- Joins the last gear of a mower's drive to its wheel. Two are used in each mower, 60,000 a year.
- Datum: z outward from the mower's middle, in mm.
- Bearings with a 12 mm bore at z = 151.5 to 159.5 and 162.5 to 170.5, with a shoulder of their housing between the outer rings; a rubber seal lip for a 12 mm shaft between 173 and 180.
- A steel gear, z = 143.7 to 151.5, butts against the inner bearing. A neighbouring gear passes 5.3 mm from this axis up to z = 140.5.
- A plastic wheel hub, z = 180.5 to 198, with a 0.5 mm shim outside it. A cap closes the space at z = 203.8.
- Gear, bearings and wheel must be held endways, and the wheel must come off for service.
- Torque 1.5 N m, 3 at peak, both ways. Wheel load 28 N, 250 N in a drop, at z = 177.
- Mud and water outside the seal.

Outside the seal the shaft is wet, and under the lip it must stay smooth, so rust is ruled out. Stainless 303 turns easily, but heat can't harden it, and it stays under about 25 HRC. A seal lip wants at least 45 HRC under it, and more where grit gets in, so mud would wear a groove there and the seal would leak. The shaft is therefore of stainless 420, hardened to at least 50 HRC and tempered low, so that it still withstands rain. The shaft is turned from bar, milled for its flats, hardened and ground.

At 12 mm it is far stronger than it need be: 250 N acting 10.5 mm outside the outer bearing's middle gives about 15 MPa. The bearings set the diameter.

Two flats, 10 mm apart, drive gear and wheel at their ends, with no key to lose. In the wheel they are 17.5 mm long, and 3 N m presses on the plastic with some 23 MPa at the flats' edges. Between gear and wheel the shaft stays round for bearings and seal.

Three grooves of 11.5 mm take standard retaining rings: inside the gear, outside the outer bearing, and outside the wheel's shim. The last one lets the wheel come off alone. The shaft starts at z = 141.3, just past the neighbouring gear, and ends at 202.5 under the cap.

The part in CadQuery (millimetres):

```python
"""Wheel shaft, of stainless 420, hardened to at least 50 HRC for the seal's lip and tempered low against rust."""

import cadquery as cq

SIDES = (1, -1)
WHEEL_X = 157
HUB_Z = 23.5
HUB_END = 41
BEARING_W = 8
BEARING_ZS = (151.5, 162.5)
SHAFT_D, SHAFT_FLATS, SHAFT_START, SHAFT_END, OUTPUT_GEAR_Z = 12, 10, 141.3, 202.5, 143.7
CLIP_GROOVE, CLIP_SLOT, SHIM_T = 11.5, 1.1, 0.5  # DIN 471 12 x 1, DIN 988 12 x 18 x 0.5

SHAFT_GROOVES = (OUTPUT_GEAR_Z - 0.1 - CLIP_SLOT, BEARING_ZS[1] + BEARING_W, WHEEL_X + HUB_END + SHIM_T + 0.2)
SHAFT_FLAT_SPANS = ((SHAFT_START, BEARING_ZS[0]), (WHEEL_X + HUB_Z, SHAFT_END))

shaft = (
    cq.Workplane("XY", origin=(0, 0, SHAFT_START))
    .circle(SHAFT_D / 2)
    .extrude(SHAFT_END - SHAFT_START)
    .edges("%CIRCLE")
    .chamfer(0.5)
)

for z in SHAFT_GROOVES:
    groove = (
        cq.Workplane("XY", origin=(0, 0, z))
        .circle((SHAFT_D + 1) / 2)
        .circle(CLIP_GROOVE / 2)
        .extrude(CLIP_SLOT)
    )
    shaft = shaft.cut(groove)

for z0, z1 in SHAFT_FLAT_SPANS:
    flats = (
        cq.Workplane("XY", origin=(0, 0, z0))
        .pushPoints([(side * (SHAFT_FLATS / 2 + SHAFT_D) / 2, 0) for side in SIDES])
        .rect(SHAFT_D - SHAFT_FLATS / 2, 2 * SHAFT_D)
        .extrude(z1 - z0)
    )
    shaft = shaft.cut(flats)

result = shaft
```
